- One of two arms that carry the lid of a pool robot and let it swing open by 100°.
- Datum: the pivot's centre; x to the rear, y up, lid shut.
- Pivot: a fixed steel spacer, 6 mm across and 5 mm long, between two cheeks of the deck.
- Lid: two bosses with 2.3 mm pilot holes face down at x = 51 and 77, y = −5.5.
- The deck's rear edge lies 28 mm behind the pivot and 6 to 9 mm above it. The arm must pass round it at every angle.
- The deck's stop is a rib at x = 20 to 25 with its underside at y = 5.5. It has to end the swing.
- A plate lies at y = −46.5.
- Someone leans on the open lid: 20 N at 230 mm from the pivot, shared by both arms.
- Splashed and submerged in pool water; 60,000 a year.

A straight arm would hit the deck's rear edge, whose far corner is about 29 mm from the pivot. The arm is therefore a gooseneck: it drops from the pivot, then bends to the rear on a 36 mm radius. At 11 mm wide its inner edge runs at 30.5 mm and clears that corner. The lowest point, 41.5 mm down, stays off the plate.

The first leg points 100° below the rear direction. With the lid open it lies level, and its upper edge meets the stop at 5.5 mm.

The arm is 4.2 mm thick, which leaves 0.4 mm to each cheek, and its bore is 6.3 mm. Leaning on the lid gives 10 N × 230 mm / 85 mm³ = 27 MPa in the neck, so I mould it in PA6-GF30. The foot is 12 mm deep, with a round boss at each screw. The shape is flat and symmetrical, so one mould serves both sides.

The part in build123d (millimetres):

```python
"""Hinge arm."""

import math
from build123d import *

BOSS = 3.5
CLEAR_S = 1.6
PIVOT_Y = -59
PIVOT_Z = 208.5
ARM_T = 4.2
ARM_R = 36
ARM_W = 11
LID_SWING = 100
SPACER = (4.2, 6, 5)
FOOT_Z = 203
FOOT_T = 12
FOOT_SCREWS = (-8, 18)
RUN = 0.15


def outline(points):
    return Face(Wire.make_polygon(points))


def turned(*points):
    """A profile of (radius, z), revolved about z."""
    return Solid.revolve(outline([(r, 0, z) for r, z in points]), 360, Axis.Z)


def rod(r, z0, z1):
    return turned((0, z0), (r, z0), (r, z1), (0, z1))


def polar(r, angle):
    return (r * math.cos(angle), r * math.sin(angle))


def upright(face, z0, z1):
    return Solid.extrude(Pos(0, 0, z0) * face, (0, 0, z1 - z0))


def arm_profile():
    """The gooseneck in the plane of its swing, about the pivot."""
    start, end = math.radians(-LID_SWING), math.radians(-11)
    with BuildSketch() as neck:
        with BuildLine():
            CenterArc((0, 0), ARM_R, -LID_SWING, math.degrees(end - start))
        trace(line_width=ARM_W)
        with Locations(polar(ARM_R / 2, start)):
            SlotCenterToCenter(ARM_R, ARM_W, rotation=-LID_SWING)
    return neck.face()


def arm_holes():
    return [Pos(y - PIVOT_Y, FOOT_Z - PIVOT_Z, 0) * Rot(90, 0, 0) * rod(CLEAR_S, -1, FOOT_T + 1) for y in FOOT_SCREWS]


seat, heel, toe = FOOT_Z - PIVOT_Z, ARM_R - 5.5, FOOT_SCREWS[1] - PIVOT_Y + 5
with BuildPart() as arm:
    add(upright(arm_profile(), -ARM_T / 2, ARM_T / 2))
    add(upright(outline([(heel, seat - FOOT_T), (toe, seat - FOOT_T), (toe, seat), (heel + 1.5, seat)]), -ARM_T / 2, ARM_T / 2))
    add([Pos(y - PIVOT_Y, seat, 0) * Rot(90, 0, 0) * rod(BOSS + 0.2, 0, FOOT_T) for y in FOOT_SCREWS])
    add(arm_holes(), mode=Mode.SUBTRACT)
    Cylinder(SPACER[1] / 2 + RUN, ARM_T, mode=Mode.SUBTRACT)

result = arm.part
```
